A sealed capsule needs a control terminal through its alumina wall, and a way to be pumped out and filled with about 2 cm³ of nitrogen. One part is to do both, in 20,000 capsules a year.

Distances are from the capsule's axis. The wall runs from 16 to 18 mm and has a 1.6 mm radial hole. Nothing may stand out into the bore. A 0.4 mm copper wire comes from inside and ends at 24 mm; it must be connected to this part, and the opening shut for good after filling. Outside, a standard socket for a 1.5 mm pin starts at 18.3 mm. The terminal carries 1 A pulses and must stay gas-tight for 20 years between -40 and 125 °C.

A tube gives the gas a way past the wire and still serves as the socket's pin. At 1.5 mm outside it fits the socket directly and leaves 0.05 mm for braze in the wall. The 1.0 mm bore leaves 0.3 mm all round the wire, enough to feed it in and to pump through.

The material follows from the wall. A copper tube, cooling from about 780 °C, would shrink some 0.011 mm more than its hole and pull on the joint. This iron-nickel-cobalt alloy stays close to alumina.

Drawn tube is cut to 8 mm and tumbled. It begins flush with the bore at 16 mm and ends level with the wire at 24 mm, which gives the socket 5.7 mm of length, 4.2 mm of it at full diameter once the tip is closed. After filling, the last millimetre is swaged to 1.2 mm outside, tight on the wire, and brazed shut. A 0.5 mm cone leads to this neck.

The part in OpenSCAD (millimetres):

```openscad
// Gate tube, drawn with its tip already swaged on the wire; it is supplied straight.
// z = 0 is the inner end, 16 mm from the capsule's axis, and z points outward.

$fn = 96;

PIN_D = 1.5;
TUBE_BORE = 1;
TUBE_L = 8;
NECK_D = 1.2;
NECK_L = 1;
NECK_CONE = 0.5;
WIRE_D = 0.4;

neck = TUBE_L - NECK_L;

module tube() {
    rotate_extrude()
        polygon([
            [PIN_D / 2, 0],
            [PIN_D / 2, neck - NECK_CONE],
            [NECK_D / 2, neck],
            [NECK_D / 2, TUBE_L],
            [WIRE_D / 2, TUBE_L],
            [WIRE_D / 2, neck],
            [TUBE_BORE / 2, neck - NECK_CONE],
            [TUBE_BORE / 2, 0]
        ]);
}

tube();
```
